We need a stiffener for the place where a crawler unit's hydraulic drive bolts to its side plate. Datum: the drive's axis, x toward the front, y up.

- Side plate: 9.53 mm thick, radius 115 about the axis, and 220 mm high from there forward. Its 165 mm bore alone centres the drive.
- Drive flange: 214 mm in diameter, its face 9.5 mm off the side plate, with your part between. Eight M12 screws on a 192 mm circle, the first at 22.5°.
- Two M12 host bolts pass at x 107, y ±88, where the side plate has 20.3 mm holes.
- Other pieces begin at x 190.

The sprocket pulls 9 kN along x, 74 mm from the side plate's face, and the drive turns with up to 900 N m. Outdoor use. 400 a year.

The pull bends the side plate with 9 kN × 74 mm = 666 N m. Through the host holes some 180 mm of height is left, so the side plate alone would see about 245 MPa. Doubled to 19.06 mm it sees 61 MPa, if both plates work as one. The 9.5 mm gap therefore gets a full plate of S355, 9.53 mm thick, welded round its edge and clamped by the drive's screws.

It is a flat laser-cut piece. Its outline stays 6 mm inside the side plate's, at radius 109 and 208 mm high, which leaves a land for the fillet weld. It still covers the whole flange. It ends at x 180 with R30 corners, 10 mm short of its neighbours.

The bore is 167 mm, so it stays clear of the pilot and only the side plate centres the drive. That leaves 6 mm between the bore and the eight 13 mm screw holes. Two 13.5 mm holes pass the host bolts.

CAD program (build123d, mm):

```python
"""Motor plate."""

import math
from build123d import *

PLATE_H = 220
PLATE_CORNER = 30
MOTOR_RING_R = 115
MOTOR_PLATE_T, MOTOR_PLATE_END_Y, WELD_LAND, MOTOR_PLATE_BORE = 9.53, 180, 6, 167      # doubles the side plate under the drive
HOST_YS, HOST_RISE, HOST_HOLE = (107, 740), 88, 13.5
HOST_SPOTS = [(y, way * HOST_RISE) for y in HOST_YS for way in (1, -1)]
MOTOR_SCREWS = 8
MOTOR_PCD = 192
MOTOR_HOLE = 13
MOTOR_ANGLES = [(k + 0.5) * 360 / MOTOR_SCREWS for k in range(MOTOR_SCREWS)]


def polar(radius, degrees):
    return radius * math.cos(math.radians(degrees)), radius * math.sin(math.radians(degrees))


with BuildPart() as plate:
    with BuildSketch() as outline:
        Rectangle(MOTOR_PLATE_END_Y, PLATE_H - 2 * WELD_LAND, align=(Align.MIN, Align.CENTER))
        fillet(outline.vertices().group_by(Axis.X)[-1], PLATE_CORNER)
        Circle(MOTOR_RING_R - WELD_LAND)
        Circle(MOTOR_PLATE_BORE / 2, mode=Mode.SUBTRACT)
        with Locations(*[polar(MOTOR_PCD / 2, angle) for angle in MOTOR_ANGLES]):
            Circle(MOTOR_HOLE / 2, mode=Mode.SUBTRACT)
        with Locations(*HOST_SPOTS[:2]):
            Circle(HOST_HOLE / 2, mode=Mode.SUBTRACT)
    extrude(amount=MOTOR_PLATE_T)

result = plate.part
```
